The main lever of a powered artificial hand swings on a fixed pivot in the palm. Please design that pivot.

The palm is cast aluminium. It offers a boss 9 mm across, with a 5.00 mm bore 8 mm deep and a 2.5 mm punch hole behind it. From the boss's face downward, the lever's hub occupies 0.1 to 10.1 mm. The hub holds a PTFE-lined bush, 5 mm inside and 10 mm long. The links pull at a plane 8.95 mm below the face, with up to 270 N sideways.

The lever swings slowly for 100,000 grasps, in damp air. It must come off at the clinic's bench, and the pivot itself must be replaceable. Below the hub, 3 mm is free. Thirteen a year.

The post stands out from one end, so it has to carry bending: 270 N × 8.95 mm = 2.4 N m. On the 4.96 mm journal that is about 200 MPa, modest for hardened 420 stainless. The hardness and the ground surface are there for the bush's lining, and stainless suits the damp air.

The upper 7 mm is 5.026 mm in diameter and pressed into the palm. The links' pull presses on the aluminium with up to about 105 MPa at the bore's mouth. The press fit comes on top: 0.026 mm in a 9 mm boss would make about 150 MPa if the metal stayed elastic, so the bore of cast A356-T6 yields a little. The outer part of the boss stays elastic and keeps the grip. A punch through the hole behind drives the post out again.

The journal is 10.15 mm long, just past the hub. A 4 mm groove there takes an E-clip, which frees the lever without special tools, and 1.25 mm of shaft remains beyond it. The post ends 12.2 mm below the face, inside the free room. It has no head or shoulder, so it is turned from slim bar and ground on two diameters.

The part in CadQuery (millimetres):

```python
"""Lever post. z = 0 is the boss's face and z runs downward from it, so the pressed upper end lies at negative z."""

import cadquery as cq

SHAFT_PLAY = 0.04
FINE_PRESS = 0.026
LEAD_IN, CLIP_PLAY = 0.3, 0.1
LEVER_HUB_Z = 10
POST = 5
POST_BUSH = (7, 10)


def lathe(outline):
    return cq.Workplane("XZ").polyline(outline).close().revolve(360, (0, 0), (0, 1))


LEVER_SEAT = LEVER_HUB_Z + POST_BUSH[1] + 0.1
POST_DEPTH = 7
CLIP_GROOVE = {3: (2.3, 0.6, 6), 4: (3.2, 0.6, 7), 5: (4, 0.7, 9), 8: (6, 0.7, 12)}  # DIN 6799 by shaft: groove, thickness, outside
CLIP_LAND = {3: 0.75, 4: 0.75, 5: 1.25, 8: 1}  # the shaft beyond the groove


def clip_end(d, journal, shaft):
    """A journal's end, with the groove for the E-clip of this shaft size."""
    free, (groove, clip, _) = (d - SHAFT_PLAY) / 2, CLIP_GROOVE[shaft]
    end = journal + clip + CLIP_PLAY + CLIP_LAND[shaft]
    return [(free, journal), (groove / 2, journal), (groove / 2, journal + clip + CLIP_PLAY), (free, journal + clip + CLIP_PLAY), (free, end - 0.2), (free - 0.2, end), (0, end)]


LEVER_JOURNAL = LEVER_SEAT - LEVER_HUB_Z + 0.05
d = POST
pressed = POST_DEPTH
journal = LEVER_JOURNAL

tight, free = (d + FINE_PRESS) / 2, (d - SHAFT_PLAY) / 2
result = lathe([(0, -pressed), (tight - LEAD_IN, -pressed), (tight, LEAD_IN - pressed), (tight, -0.2), (free, 0), *clip_end(d, journal, d)])
```
